This shaft holds a motor's spinning hub in two bearings. Zero is the hub's rear seating face.

Forwards: the hub is 19.5 mm thick with a 25 mm bore, and the propeller centres on the same diameter for 15 mm more. The hub has six M6 screws on a 52 mm circle and a 5 mm clocking dowel between two of them.

Rearwards: a fixed retainer with a 43 mm bore starts at 9 mm. The front bearing, 35 mm bore, lies from 14.5 to 41.5 mm; a 35 mm bore spacer tube to 142.5 mm; the rear bearing, 30 mm bore, to 155.5 mm. Then come a tab washer and an M30 × 1.5 locknut, ending before the airframe at 165.5 mm. The tube is fitted after balancing, so it must run true.

Loads are 2,500 N forwards and 200 N m of bending, reversing every turn at 3,800 rpm. Drive torque bypasses the shaft. Yearly need: 100.

Reversed bending decides the material and the details. The weakest section near the front bearing is its grinding relief, 34.4 mm across: 32 × 200,000/(π × 34.4³) = 50 MPa. The relief has a round bottom of 1.5 mm radius to keep the notch mild, and 42CrMo4 carries the rest.

A 42 mm shoulder stops the front bearing and clears the retainer by 0.5 mm. In front of it a flange, 65 mm across and 8 mm thick, takes the hub screws, and a 24.98 mm pilot centres hub and propeller together. The worst screw sees 4 × 200/(6 × 0.052) + 2,500/6 = 3.0 kN.

The shaft is turned from bar, then the 35 and 30 mm seats are induction hardened and ground to k5 between 60° centres. The length between them is ground too, to 34.96 mm h6, so the tube slides on but stays centred. A slot 5 mm wide through the thread holds the washer's tab.

The model, in FreeCAD:

```python
"""Shaft, with its rear end at z = 0 and the propeller toward +z; the hub's rear seating face is at z = 164.5.

Sizes that end in _Z are counted from a point 7 mm in front of the rear end."""

import math
import FreeCAD as App
import Part
from FreeCAD import Vector

LEAD_IN, EDGE = 0.5, 0.3
DOWEL_FIT = 0.02
DRUM_L = 154.5
LUG_H = 13.5
RIM_T = 3
SPIGOT_L = 10
BOSS_H = 6
PROP_PILOT = 25
HUB_SCREWS = 6
HUB_SCREW = 6
HUB_PCD = 52
HUB_DOWEL = 5
HUB_DOWEL_ANGLE = 30
CAP_Z = DRUM_L - SPIGOT_L
RIM_TOP = SPIGOT_L + RIM_T
ROOF_TOP = RIM_TOP + LUG_H
CAP_L = ROOF_TOP + BOSS_H
FRONT_BEARING, FRONT_BEARING_Z = (35, 72, 27, 45.4), 116  # 3207, two rows: 4,000 h at top speed, top thrust and a hub moment of 200 N m
REAR_BEARING, REAR_BEARING_Z = (30, 55, 13, 38.2), 2  # 6006
NUT_THREAD = 30
FRONT_BEARING_TOP = FRONT_BEARING_Z + FRONT_BEARING[2]
SPACER_Z = REAR_BEARING_Z + REAR_BEARING[2]
SHAFT_Z, SHOULDER_D, FLANGE_D, FLANGE_T, PILOT_PROUD = -7, 42, 65, 8, 15
SHAFT_D = FRONT_BEARING[0] - 0.04  # ground with the seats: it centres the spacer, which goes on after the rotor is balanced
REAR_SEAT_D, FRONT_SEAT_D = REAR_BEARING[0] + 0.01, FRONT_BEARING[0] + 0.01
PILOT_D = PROP_PILOT - 0.02
THREAD_L, THREAD_RELIEF_D, THREAD_RELIEF_W, SEAT_RELIEF_W, SEAT_RELIEF_DEPTH = 9.5, 27.7, 2.65, 3, 0.3  # the thread runs 0.5 past the tab washer
TAB_SLOT_W, TAB_SLOT_L, TAB_SLOT_DEPTH = 5, 12.5, 2.7
THREAD_CHAMFER, SHOULDER_BLEND = 1.2, 1
CENTRE_D = 5  # 60 degree centres for grinding
CENTRE_DEPTH = CENTRE_D / 2 / math.tan(math.radians(30))
REAR_SEAT_END, SHAFT_RAMP = SPACER_Z - SHAFT_Z + 2, 4
FRONT_SEAT_START = FRONT_BEARING_Z - SHAFT_Z + 1
SHOULDER_AT = FRONT_BEARING_TOP - SHAFT_Z
FLANGE_TOP = CAP_Z + RIM_TOP - SHAFT_Z
SHAFT_L = CAP_Z + CAP_L + PILOT_PROUD - SHAFT_Z

ORIGIN, X, Y, Z = Vector(0, 0, 0), Vector(1, 0, 0), Vector(0, 1, 0), Vector(0, 0, 1)


def polar(radius, angle):
    return radius * math.cos(math.radians(angle)), radius * math.sin(math.radians(angle))


def half_section(corners):
    """The section of a turned piece from its corners: (diameter, z), or (diameter, z, chamfer)."""
    points = []
    for before, corner, after in zip(corners[-1:] + corners, corners, corners[1:] + corners):
        here = Vector(corner[0] / 2, 0, corner[1])
        if len(corner) == 2:
            points.append(here)
        else:
            points += [here + (Vector(other[0] / 2, 0, other[1]) - here).normalize() * corner[2] for other in (before, after)]
    return Part.Face(Part.makePolygon(points + points[:1]))


def slot(length, width):
    """A slot with round ends in the XY plane, along x and centred on the origin."""
    x, r = (length - width) / 2, width / 2
    return Part.Face(Part.Wire([
        Part.LineSegment(Vector(-x, -r, 0), Vector(x, -r, 0)).toShape(),
        Part.Arc(Vector(x, -r, 0), Vector(x + r, 0, 0), Vector(x, r, 0)).toShape(),
        Part.LineSegment(Vector(x, r, 0), Vector(-x, r, 0)).toShape(),
        Part.Arc(Vector(-x, r, 0), Vector(-x - r, 0, 0), Vector(-x, -r, 0)).toShape()]))


neck, under_flange = FRONT_BEARING[0] - 2 * SEAT_RELIEF_DEPTH, FLANGE_TOP - FLANGE_T
shaft = half_section([
    (0, CENTRE_DEPTH), (CENTRE_D, 0), (NUT_THREAD, 0, THREAD_CHAMFER), (NUT_THREAD, THREAD_L),
    # thread relief
    (THREAD_RELIEF_D, THREAD_L), (THREAD_RELIEF_D, THREAD_L + THREAD_RELIEF_W),
    (REAR_SEAT_D, THREAD_L + THREAD_RELIEF_W),
    (REAR_SEAT_D, REAR_SEAT_END), (SHAFT_D, REAR_SEAT_END + SHAFT_RAMP), (SHAFT_D, FRONT_SEAT_START - 1), (FRONT_SEAT_D, FRONT_SEAT_START),
    (FRONT_SEAT_D, SHOULDER_AT, SHOULDER_BLEND), (SHOULDER_D, SHOULDER_AT, EDGE),
    (SHOULDER_D, under_flange, SHOULDER_BLEND), (FLANGE_D, under_flange, LEAD_IN), (FLANGE_D, FLANGE_TOP, LEAD_IN), (PILOT_D, FLANGE_TOP),
    (PILOT_D, SHAFT_L, 1), (CENTRE_D, SHAFT_L), (0, SHAFT_L - CENTRE_DEPTH)]).revolve(ORIGIN, Z, 360)

# round-bottomed grinding relief, where the propeller bends the shaft most
relief = slot(FLANGE_T, SEAT_RELIEF_W).rotated(ORIGIN, X, 90)
relief = relief.translated(Vector(neck / 2 + FLANGE_T / 2, 0, SHOULDER_AT - SEAT_RELIEF_W / 2))
shaft = shaft.cut(relief.revolve(ORIGIN, Z, 360)).removeSplitter()

# slot for the washer's inner tab
tab_slot = slot(2 * TAB_SLOT_L, TAB_SLOT_W).rotated(ORIGIN, Y, -90)
tab_slot = tab_slot.translated(Vector(NUT_THREAD / 2 - TAB_SLOT_DEPTH, 0, 0))
shaft = shaft.cut(tab_slot.extrude(Vector(TAB_SLOT_W, 0, 0)))

for i in range(HUB_SCREWS):
    at = Vector(*polar(HUB_PCD / 2, i * 360 / HUB_SCREWS), under_flange)
    shaft = shaft.cut(Part.makeCylinder(HUB_SCREW / 2, FLANGE_T, at))
at = Vector(*polar(HUB_PCD / 2, HUB_DOWEL_ANGLE), under_flange)
shaft = shaft.cut(Part.makeCylinder((HUB_DOWEL - DOWEL_FIT) / 2, FLANGE_T, at))

result = shaft.removeSplitter()
Part.show(result)
```
